Please close in the drive under our turning patient platform. The cover is a round wall that tilts with the drive and doesn't turn.

Datum is the drum's axis, at the underside of its floor disc.
- Floor disc: radius 253 mm, 2 mm thick.
- Steel seat plate: radius 253.3 mm, from 164 to 179 mm up, with eight M5 threads in its rim at 171.5 mm, every 45°, starting at an arm.
- Two steel arms, 120 mm wide, cross the wall opposite each other and reach from 35 to 123 mm up. Cables come in under one of them.
- The platform turns above, with its underside at 192 mm and a radius of 255 mm.

The wall goes on after the arms are fixed, and before the floor disc and the platform. It carries nothing, but shoes touch it. We build 30 a year.

A wall that carries nothing and must slip over fixed arms can be a thin rolled sheet. I use 1.5 mm 5052 aluminium at 255 mm outside radius, flush with the platform's edge.

It is 189 mm high, which leaves 3 mm below the turning platform: enough to run free, too little for a finger.

Two notches open downwards, so the wall drops over the arms from above. Each spans 29° and is about 128 mm wide, which leaves some 4 mm on either side of a 120 mm arm. They end 124 mm up, just above the arms.

Below each arm the notch has to stay open for this, about 128 mm wide and 33 mm high over the floor disc, and a hand could get in towards the gears. So this wall alone doesn't close in the drive. The floor disc goes on later, from below, and can close both gaps. I've asked its designer for a flat flap under each arm, 120 mm wide, with its outer face 245 mm from the axis, and bent up to 34 mm above the datum. It stands in the notch with some 4 mm free on either side, and ends just below the arm. On the cables' side it needs a slot 30 mm wide and 22 mm deep, open at the top; with the cables in it, no hand gets through. The drive mustn't run without these flaps.

Eight 5.5 mm holes meet the seat plate's threads. The screws pull the sheet round, so the seam needs no weld. I leave it open at the rear, midway between two screws.

CAD program (CadQuery, mm):

```python
"""Drum shell. z = 0 lies 160 mm below the brief's datum; the arms lie along x, and y points to the rear."""

import math
import cadquery as cq


def sin(angle):
    return math.sin(math.radians(angle))


def cos(angle):
    return math.cos(math.radians(angle))


def polar(radius, angle):
    return radius * cos(angle), radius * sin(angle)


CLEAR = {3: 3.4, 4: 4.5, 5: 5.5, 6: 6.6, 8: 9, 10: 11, 12: 13.5}
EDGE_BREAK = 0.3  # edges that a hand meets; screws and fittings cover the rest
WEDGE_Z = (203, 283)
DRUM_R, DRUM_T, DRUM_Z = 255, 1.5, (160, 349)
DRUM_SEAM, DRUM_NOTCH = 67.5, 14.5
DRUM_SWEEP = 359.9
SEAT_Z = 324
SEAT_T = 15
RIM_ANGLES, RIM_SCREW_Z = range(0, 360, 45), SEAT_Z + SEAT_T / 2

# rolled sheet, open at the seam
middle, end = DRUM_SEAM + DRUM_SWEEP / 2, DRUM_SEAM + DRUM_SWEEP
inner_r = DRUM_R - DRUM_T
shell = (
    cq.Workplane("XY", origin=(0, 0, DRUM_Z[0]))
    .moveTo(*polar(DRUM_R, DRUM_SEAM))
    .threePointArc(polar(DRUM_R, middle), polar(DRUM_R, end))
    .lineTo(*polar(inner_r, end))
    .threePointArc(polar(inner_r, middle), polar(inner_r, DRUM_SEAM))
    .close()
    .extrude(DRUM_Z[1] - DRUM_Z[0])
)

# notches for the arms
notch = (
    cq.Workplane("XY")
    .polyline([(0, 0), polar(2 * DRUM_R, -DRUM_NOTCH), polar(2 * DRUM_R, DRUM_NOTCH)])
    .close()
    .extrude(WEDGE_Z[1] + 1)
)
for angle in (0, 180):
    shell = shell.cut(notch.rotate((0, 0, 0), (0, 0, 1), angle))

# both sides of the outline, without the short edges across the sheet
shell = shell.edges().filter(lambda e: e.Length() > 2 * DRUM_T).chamfer(EDGE_BREAK)

# rim screws
screw_hole = (
    cq.Workplane("YZ", origin=(DRUM_R - 2 * DRUM_T, 0, RIM_SCREW_Z))
    .circle(CLEAR[5] / 2)
    .extrude(3 * DRUM_T)
)
for angle in RIM_ANGLES:
    shell = shell.cut(screw_hole.rotate((0, 0, 0), (0, 0, 1), angle))

result = shell
```
